A hollow shaft carries a motor's rotor and drives a reducer's wave generator at up to 1,700 rpm and 8.8 N m. We need 300 a year. Positions run rearward from its front end.

- Wave generator: 47.5 mm bore, 4 mm long; eight M2.5 screws on a 42.5 mm circle, 4 mm past the end; 3 mm dowel at 22.5°. It pushes 380 N either way.
- Seal in the front end: 37 × 4 mm.
- Wear sleeve for a 48 mm seat, 11.5 to 25.5 mm.
- Bearings 50 × 65 × 7 mm at 26.5 to 33.5 and 75 to 82 mm, loaded toward each other with 540 N.
- Rotor: bore 74 mm, 47.5 to 74.5 mm, bonded.
- Brake disc, on a shim that begins at 104.5 mm: 48 mm recess, 2 mm deep; six M2.5 screws on 40 mm, 5 mm deep; dowel at 30°. The brake's bore is 54 mm.
- A 30.6 mm tube turns slowly inside.
- Dry air behind the wear sleeve, grease ahead.

The wave generator overhangs the front bearing, so run-out matters more than strength. Both journals, both end pilots and the rotor seat are finished in one chucking, from 7075-T6 bar. Its strength suits M2.5 threads in narrow rims.

The 34 mm bore clears the inner tube by 1.7 mm. Diameters step down from the rotor hub to each end, so rotor and rear bearing go on from behind, front bearing and wear sleeve from the front. The 53 mm shoulders touch only the bearings' inner rings. A 78 mm collar stops the rotor, and the hub is 0.1 mm under its bore for epoxy.

At the nose, eight screws at about 1.2 kN each hold 8 × 1,200 × 0.15 × 0.021 = 30 N m by friction, over three times the drive torque. The dowel only sets the angle, which is as well: about 1 mm of metal is left outside its hole.

CAD program (CadQuery, mm):

```python
"""Motor shaft."""

from math import cos, radians, sin, tan
import cadquery as cq

EDGE = 0.5  # chamfers and lead-ins
BREAK = 0.3  # small outer edges and hole mouths
ROOT = 0.4  # radius in turned corners
FINE_ROOT = 0.2  # radius at a bearing's or a wear sleeve's shoulder, no more than the ring's own
FIT = 0.04  # play of a small pilot, H7/g7
MOTOR_BOND = 0.1
GRIP = 0.01  # interference of the shaft bearings' journals, j6
DOWEL_GRIP = 0.02
POINT = 140  # drill point angle
PITCH = {1.6: 0.35, 2: 0.4, 2.5: 0.45, 3: 0.5, 4: 0.7, 5: 0.8, 6: 1}  # ISO metric coarse
RING_FRONT, RING_L, HAT_FLANGE_T = 18, 29, 4
GEAR_L = RING_FRONT + RING_L + HAT_FLANGE_T
CAM_WEB_FRONT = 6.5
CAM_WEB_T = 4
PLATE_T = 5.7
JOURNAL_D, BEARING_W = 50, 7  # 6810
SHOULDER_D = 53
SPRING_H = 3
TUBE_SEAL_D, TUBE_SEAL_W = 37, 4  # G-type sealing ring
STACK_L = 25
ROTOR_BORE = 74
ROTOR_L = 27
HOUSING_L = 36
STATOR_FRONT = 8
BEARING_FLOOR = -17
DOWEL_D = 3
DOWEL_DEPTH = 6.5
REAM_STOCK, REAM_ROOM = 0.2, 1
SHAFT_END_D, SHAFT_BORE, COLLAR_D, COLLAR_T, HUB_L = 48, 34, 78, 2, 25.5
NOSE_D, NOSE_L = 47.5, 10  # the cam's pilot, H6/k6; the wear sleeve passes over it
CAM_PCD = 42.5
CAM_SCREWS = 8
DISC_PCD = 40
DISC_SCREWS = 6
SHAFT_THREAD_L = 7.5
SEAT_T = 9.5
SEAT_BOSS_L = 1.5
SEAT_RECESS = 1
BRAKE_L = 14
AIR_GAP = 0.2
ARMATURE_T = 3.3
LEAF_T = 0.5
DISC_RECESS = 2
BRAKE_SHIM_T = 0.5
GEAR_AT = PLATE_T
SHAFT_AT = GEAR_AT + CAM_WEB_FRONT + CAM_WEB_T
HOUSING_AT = GEAR_AT + GEAR_L
SPRING_AT = HOUSING_AT + BEARING_FLOOR
FRONT_BEARING_AT = SPRING_AT + SPRING_H
STATOR_AT = HOUSING_AT + STATOR_FRONT
ROTOR_AT = STATOR_AT - (ROTOR_L - STACK_L) / 2
SEAT_AT = HOUSING_AT + HOUSING_L
REAR_BEARING_AT = SEAT_AT - SEAT_BOSS_L
BRAKE_AT = SEAT_AT + SEAT_T - SEAT_RECESS
ARMATURE_AT = BRAKE_AT + BRAKE_L + AIR_GAP
DISC_AT = ARMATURE_AT + ARMATURE_T + LEAF_T
SHAFT_L = DISC_AT + DISC_RECESS - BRAKE_SHIM_T - SHAFT_AT
TUBE_SEAL_FLOOR = TUBE_SEAL_W + BREAK
FRONT_JOURNAL = FRONT_BEARING_AT - 1 - SHAFT_AT
FRONT_SHOULDER = FRONT_BEARING_AT + BEARING_W - SHAFT_AT
HUB_FRONT = ROTOR_AT - SHAFT_AT
REAR_SHOULDER = REAR_BEARING_AT - SHAFT_AT
REAR_JOURNAL = REAR_SHOULDER + BEARING_W + 1
SHAFT_OUTSIDE = [
    (NOSE_D, 0, EDGE), (NOSE_D, NOSE_L, 0), (SHAFT_END_D, NOSE_L + 1, 0), (SHAFT_END_D, FRONT_JOURNAL, -FINE_ROOT),
    (JOURNAL_D + GRIP, FRONT_JOURNAL, EDGE), (JOURNAL_D + GRIP, FRONT_SHOULDER, -FINE_ROOT),
    (SHOULDER_D, FRONT_SHOULDER, BREAK), (SHOULDER_D, HUB_FRONT - COLLAR_T, -2),
    (COLLAR_D, HUB_FRONT - COLLAR_T, BREAK), (COLLAR_D, HUB_FRONT, BREAK),
    (ROTOR_BORE - MOTOR_BOND, HUB_FRONT, -ROOT), (ROTOR_BORE - MOTOR_BOND, HUB_FRONT + HUB_L, EDGE),
    (SHOULDER_D, HUB_FRONT + HUB_L, -ROOT), (SHOULDER_D, REAR_SHOULDER, BREAK),
    (JOURNAL_D + GRIP, REAR_SHOULDER, -FINE_ROOT), (JOURNAL_D + GRIP, REAR_JOURNAL, EDGE),
    (SHAFT_END_D - FIT, REAR_JOURNAL, -ROOT), (SHAFT_END_D - FIT, SHAFT_L, BREAK)]
SHAFT_INSIDE = [(TUBE_SEAL_D, 0, EDGE), (TUBE_SEAL_D, TUBE_SEAL_FLOOR, -ROOT), (SHAFT_BORE, TUBE_SEAL_FLOOR, BREAK), (SHAFT_BORE, SHAFT_L, EDGE)]
FRONT, BACK = -1, 1


def polar(radius, angle):
    return radius * cos(radians(angle)), radius * sin(radians(angle))


def bolt_circle(pcd, count, start=0):
    return [polar(pcd / 2, start + 360 * k / count) for k in range(count)]


def drill_depth(size, thread_length):
    return thread_length + 3 * PITCH[size]


def half_section(outside, inside):
    """The sketch that a round piece is revolved from."""
    corners = [*outside, *reversed(inside)]
    points = [(d / 2, z) for d, z, _ in corners]
    section = cq.Sketch().polygon([*points, points[0]])
    for d, z, edge in corners:
        if edge:
            section.reset().vertices(cq.selectors.NearestToPointSelector((d / 2, z, 0)))
            if edge > 0:
                section.chamfer(edge)
            else:
                section.fillet(-edge)
    return section.reset()


def on_face(z, side, points):
    """Places on the face at z that looks to the FRONT or to the BACK."""
    return [cq.Location((x, y, z), (0, 90 - 90 * side, 0)) for x, y in points]


def hole(*steps, mouth=0):
    """The room of a blind stepped hole along -z: (diameter, depth) for each step, with a chamfered mouth and a drill's point."""
    wall, top = [], 0
    for d, depth in steps:
        wall += [(d / 2, -top), (d / 2, -depth)]
        top = depth
    first, last = steps[0][0], steps[-1][0]
    if mouth:
        wall[:1] = [(first / 2 + mouth, 0), (first / 2, -mouth)]
    tip = top + last / 2 / tan(radians(POINT / 2))
    return (
        cq.Workplane("XZ")
        .polyline([(0, 0), *wall, (0, -tip)])
        .close()
        .revolve(360, (0, 0, 0), (0, 1, 0))
        .val()
    )


def tapped(size, thread_length):
    """The room of a blind tapped hole."""
    return hole((size, thread_length), (size - PITCH[size], drill_depth(size, thread_length)))


def dowel_hole():
    """The room of a blind reamed hole."""
    return hole((DOWEL_D - DOWEL_GRIP, DOWEL_DEPTH), (DOWEL_D - REAM_STOCK, DOWEL_DEPTH + REAM_ROOM), mouth=BREAK)


CAM_POINTS = bolt_circle(CAM_PCD, CAM_SCREWS)
DISC_POINTS = bolt_circle(DISC_PCD, DISC_SCREWS)
CAM_PIN_POINTS = bolt_circle(CAM_PCD, 1, 180 / CAM_SCREWS)
DISC_PIN_POINTS = bolt_circle(DISC_PCD, 1, 180 / DISC_SCREWS)

shaft = (
    cq.Workplane("XZ")
    .placeSketch(half_section(SHAFT_OUTSIDE, SHAFT_INSIDE))
    .revolve(360, (0, 0, 0), (0, 1, 0))
)

screw_room = tapped(2.5, SHAFT_THREAD_L)
for place in on_face(0, FRONT, CAM_POINTS) + on_face(SHAFT_L, BACK, DISC_POINTS):
    shaft = shaft.cut(cq.Workplane(obj=screw_room.moved(place)))

pin_room = dowel_hole()
for place in on_face(0, FRONT, CAM_PIN_POINTS) + on_face(SHAFT_L, BACK, DISC_PIN_POINTS):
    shaft = shaft.cut(cq.Workplane(obj=pin_room.moved(place)))

result = shaft
```
